We need 2,000 pivot pins a year for the sprung wheel arms of a warehouse robot. The arm is 19 mm thick and turns on a dry, PTFE-lined bush of 16 mm bore and 17 mm length. The bush's 1 mm flange runs against a steel beam, and a 1 mm thrust washer, 24 mm outside, lies on the arm's other face. The beam is 20 mm thick with a reamed 12 mm hole, chamfered 0.5 mm at both ends.

The pin goes in from the wheel side and must come out that way for service; the beam's far face can be reached with a key. The arm rocks about 3° each way. Bumps load the pin with up to 1.4 kN across the arm's middle, and tilt the arm with up to 3.5 kN at a tyre 33 mm farther out. It must not clamp the arm.

The pin has two diameters: a 15.96 mm journal in the bush and an 11.98 mm stud in the beam. The shoulder between them seats on the beam, so tightening never squeezes the arm. Arm, flange and washer take 21 mm, and the journal is 21.4 mm long, which leaves 0.4 mm of end play under the 24 mm head.

The stud stops 1 mm short of the beam's far face. A large washer and an M6 screw in its end then pull on the beam. The head has a socket for a 6 mm key, to hold the pin while that screw turns.

At the shoulder, 1,400 N × 10.5 mm plus 3,500 N × 33 mm is about 130 Nm. On a 12 mm stud (170 mm³) that is about 770 MPa, above the 750 MPa at which 42CrMo4, quenched and tempered in the usual way, yields in 25 mm bar. So the whole pin is hardened and tempered to 38–42 HRC, which lifts the yield strength to at least 1,000 MPa, 1.3 times that stress. In a sharp corner between stud and shoulder a crack would start, so that corner has a 0.4 mm radius, which clears the chamfer of the beam's hole. A hard bump is still to be tested. I turn it from 42CrMo4, harden and temper it, then induction harden the journal and grind it, because the dry bush wears quickly on a soft or rough pin.

CAD program (FreeCAD, mm):

```python
"""Rocker pin."""

import math

import FreeCAD as App
import Part
from FreeCAD import Vector

UP = Vector(0, 0, 1)
DOWN = Vector(0, 0, -1)
PITCH = {3: 0.5, 4: 0.7, 5: 0.8, 6: 1, 8: 1.25, 10: 1}  # ISO 261: coarse, and M10 fine
LEAD_IN = 0.5
BEAM_T = 20
ROCKER_T = 19
PIN_D = 16
STUD_D = 12
STUD_CORNER_R = 0.4  # between stud and shoulder, where the pin bends most; it clears the 0.5 chamfer of the beam's hole
PIN_HEAD_D = 24
PIN_HEAD_T = 3
PIN_PLAY, END_PLAY, PIN_THREAD, PIN_CENTRE = 0.04, 0.4, 12, 8  # the arm is faced to thickness; the end play takes up the bush's flange and the thrust washer
PIN_KEY, PIN_KEY_DEPTH, PIN_PILOT_DEPTH = 6.1, 5, 7  # the socket for a 6 mm hexagon key (ISO 2936), which holds a pin while its screw is turned


def hole(shape, z, out, d, depth):
    return shape.cut(Part.makeCylinder(d / 2, depth, Vector(0, 0, z), out * -1))


def blind_thread(shape, z, out, d, depth):
    shape = hole(shape, z, out, d, depth)
    return hole(shape, z, out, d - PITCH[d], depth + 3 * PITCH[d])


def outline(points):
    """A polygon of (x, y) or (x, y, corner radius)."""
    vertices = [Vector(p[0], 0, p[1]) for p in points]
    corners = []
    for i, vertex in enumerate(vertices):
        if len(points[i]) == 3:
            radius = points[i][2]
            back = (vertices[i - 1] - vertex).normalize()
            ahead = (vertices[(i + 1) % len(vertices)] - vertex).normalize()
            half = back.getAngle(ahead) / 2
            start = vertex + back * (radius / math.tan(half))
            middle = vertex + (back + ahead).normalize() * (radius / math.sin(half) - radius)
            end = vertex + ahead * (radius / math.tan(half))
            corners.append((start, middle, end))
        else:
            corners.append((vertex, None, vertex))
    edges = []
    for (start, middle, end), following in zip(corners, corners[1:] + corners[:1]):
        if middle is not None:
            edges.append(Part.Arc(start, middle, end).toShape())
        edges.append(Part.LineSegment(end, following[0]).toShape())
    return Part.Face(Part.Wire(edges))


def turned(profile):
    """A solid of revolution about z, from (radius, z)."""
    return outline(profile).revolve(Vector(0, 0, 0), UP, 360)


def pivot_profile(carried, carrier):
    """A pin's outline from the tip of its stud to its head; the shoulder lies at z = 0."""
    stud, journal, tip, head = STUD_D / 2 - 0.01, (PIN_D - PIN_PLAY) / 2, carrier - 1, -carried - 2 - END_PLAY
    return [(stud - LEAD_IN, tip), (stud, tip - LEAD_IN), (stud, 0, STUD_CORNER_R), (journal - 0.3, 0), (journal, -0.3), (journal, head),
            (PIN_HEAD_D / 2, head), (PIN_HEAD_D / 2, head - PIN_HEAD_T)]


def hexagon(across, z, height):
    radius = across / 2 / math.cos(math.radians(30))
    points = [Vector(radius * math.cos(math.radians(60 * i)), radius * math.sin(math.radians(60 * i)), z) for i in range(6)]
    return Part.Face(Part.makePolygon(points + points[:1])).extrude(Vector(0, 0, height))


carried = ROCKER_T
carrier = BEAM_T

profile = pivot_profile(carried, carrier)
pin = turned([(0, profile[0][1])] + profile + [(PIN_CENTRE / 2, profile[-1][1]), (0, profile[-1][1] + PIN_CENTRE / 2)])
pin = blind_thread(pin, profile[0][1], UP, 6, PIN_THREAD)
pin = hole(pin, profile[-1][1], DOWN, PIN_KEY + 0.1, PIN_PILOT_DEPTH)
pin = pin.cut(hexagon(PIN_KEY, profile[-1][1], PIN_KEY_DEPTH))

result = pin
Part.show(result)
```
